A door hinge is shut by a pack of 28 flat strips, laid face to face and twisted about their common axis. Design one strip.

- Each end of the pack sits in a rectangular seat, 5.8 × 7.3 mm at its floor, the strips stacked along the 7.3 mm. The floors are 162 mm apart. About 156 mm of the strip is free to twist.
- Between the seats the pack turns inside a tube of 9 mm bore.
- The outer strips lean as the pack twists and need room to do so in the seat.
- The pack gives about 1.1 N m at half a turn, and is twisted a full turn at most.
- Life: 400,000 cycles between half and three quarters of a turn.
- Greased, indoors, with some damp.
- 1.4 million strips a year, so each must cost very little.

Twenty-eight strips in a 7.3 mm seat allow 0.26 mm each, so I take 0.25 mm, a pack of 7 mm. Thin strip also keeps the shear down: at a full turn it is 79,000 × 0.25 × 6.28 / 156 = 800 MPa.

Width is a compromise. Torque grows with it, but the edges stretch with its square. At 5 mm the stretch adds roughly 700 MPa at a full turn; at 7 mm it would add twice that. Five millimetres also leaves 0.8 mm in the seat for leaning, and the pack's 8.6 mm diagonal turns inside the 9 mm tube.

These stresses call for spring steel, hardened and tempered to 2,000 MPa. It is bought slit to width with dressed edges, since a rough edge would start cracks.

A plain rectangle, 161 mm long with no holes, is cropped in one stroke and oiled. It has 1 mm of end float. The life remains to be tested.

CAD program (OpenSCAD, mm):

```openscad
// Spring blade. One strip of the torsion pack

$fn = 96;

leaf_l = 180;
blade_w = 5;
blade_t = 0.25;
end_float = 1;  // of tube and blades between the caps
plug_l = 17;
seat_depth = 8;
tube_l = leaf_l - 2 * plug_l - end_float;
blade_l = tube_l + 2 * seat_depth;

module blade() {
    cube([blade_l, blade_w, blade_t], center = true);
}

blade();
```
